- Joins a folding hand lever to a vise's screw and slides off when cutting starts.
- Datum: mouth of the socket x = 0, on the screw's axis; rearward is +x.
- Screw end: 19 mm hexagon, 25 mm long, chamfered. A 33 mm collar stops the mouth at x = 0.
- Vise base: ends at x = 11, and its rim there is 22 mm below the axis.
- Lever: tongue 15.7 mm thick with a rounded end of 11 mm radius, on a 10 x 40 mm pin across the axis. It folds from square to the screw, back past the straight line. It must clear the base and needs a stop at the square position.
- Torque: 80 Nm, through the sides of the tongue.
- Oily hands, coolant, drops on the floor. 3,000 a year.

A round neck that grows into a fork would waste much bar, and it gets dropped. Ductile iron, sand cast and zinc plated, suits both; only the hinge, mouth and hexagon are machined.

- The hexagon is 19.2 mm across flats, 0.2 mm loose so that it slides on, and 26 mm deep. A 23 mm countersink guides it. The bore goes on to 30 mm so the broach can clear.
- The neck is 29 mm in diameter, with over 3 mm of iron at the hexagon's corners. It passes above the base's rim.
- The fork's slot starts at x = 37, which leaves 7 mm of solid iron behind the bore. That puts the pin at x = 49, well behind the base.
- The slot is 16 mm wide in a 40 mm fork, so each cheek is about 12 mm thick.
- The fork's edges slope about 9 degrees from its 30 mm root to the eye's 11 mm radius. The lever's shoulders stop on them.
- The pin is 0.01 mm tight in both eyes.

The part in CadQuery (millimetres):

```python
"""Handle socket. The origin is at the hinge pin: the mouth, x = 0 in the brief, lies at x = -49 here."""

from math import asin, atan2, cos, degrees, hypot, radians, sin, tan
import cadquery as cq

SMALL_STOCK = 2
DRAFT = 1
CAST_R = 3
HEX = 19
HEX_L = 25
SOCKET_L, SOCKET_D, FLARE_X, CHEEK_X, FLARE_D = 49, 29, -33, -24, 42
FORK_W, FORK_H, EYE_R, PIN_D = 40, 30, 11, 10
FORK_GAP = 16
SOCKET_PLAY = 0.2
SOCKET_DEPTH = 30
PIN_TIGHT = 0.01
SOCKET_MOUTH = 23  # countersunk, to find the hexagon
CHEEK = degrees(atan2(FORK_H / 2, -CHEEK_X) - asin(EYE_R / hypot(FORK_H / 2, CHEEK_X)))  # slope of the fork's edges


def socket_casting():
    """Parted on y = 0, with stock on the end of the neck."""
    neck = -SOCKET_L - SMALL_STOCK
    slope = radians(CHEEK)
    bend = FORK_H * tan(slope / 2)  # from the cheek's corner to the ends of its rounding
    bend_x, bend_z = CHEEK_X + bend * cos(slope), FORK_H / 2 - bend * sin(slope)
    eye_x, eye_z = EYE_R * sin(slope), EYE_R * cos(slope)
    fork = (
        cq.Workplane("XZ")
        .moveTo(neck, -FORK_H / 2)
        .lineTo(CHEEK_X - bend, -FORK_H / 2)
        .tangentArcPoint((bend_x, -bend_z), relative=False)
        .lineTo(eye_x, -eye_z)
        .threePointArc((EYE_R, 0), (eye_x, eye_z))
        .lineTo(bend_x, bend_z)
        .tangentArcPoint((CHEEK_X - bend, FORK_H / 2), relative=False)
        .lineTo(neck, FORK_H / 2)
        .close()
        .extrude(FORK_W / 2, taper=DRAFT)
        .mirror("XZ", union=True)
        .faces("|Y")
        .edges("not <X")
        .fillet(CAST_R)
    )
    flare = (
        cq.Sketch()
        .polygon([
            (neck - 1, 0),
            (neck - 1, SOCKET_D / 2),
            (FLARE_X, SOCKET_D / 2),
            (CHEEK_X, FLARE_D / 2),
            (EYE_R + 1, FLARE_D / 2 + 3),
            (EYE_R + 1, 0),
            (neck - 1, 0),
        ])
        .vertices("not (<X or >X)")
        .fillet(2 * CAST_R)
    )
    return cq.Workplane("XY").placeSketch(flare).revolve(360, (0, 0, 0), (1, 0, 0)).intersect(fork)


end = cq.Workplane("YZ", origin=(-SOCKET_L, 0, 0))

socket = (
    socket_casting()
    .cut(end.rect(2 * FLARE_D, 2 * FLARE_D).extrude(-2 * SMALL_STOCK))
    .cut(
        cq.Workplane("XY", origin=(-EYE_R - 1, 0, 0))
        .box(SOCKET_L, FORK_GAP, 2 * FORK_H, centered=(False, True, True))
    )
    .cut(cq.Workplane("XZ").circle((PIN_D - PIN_TIGHT) / 2).extrude(FORK_W, both=True))
    .cut(end.polygon(6, (HEX + SOCKET_PLAY) / cos(radians(30))).extrude(HEX_L + 1))
    .cut(end.circle(HEX / 2).extrude(SOCKET_DEPTH))
    .cut(
        cq.Workplane(
            obj=cq.Solid.makeCone(
                SOCKET_MOUTH / 2, 0, SOCKET_MOUTH / 2, cq.Vector(-SOCKET_L, 0, 0), cq.Vector(1, 0, 0)
            )
        )
    )
)

result = socket
```
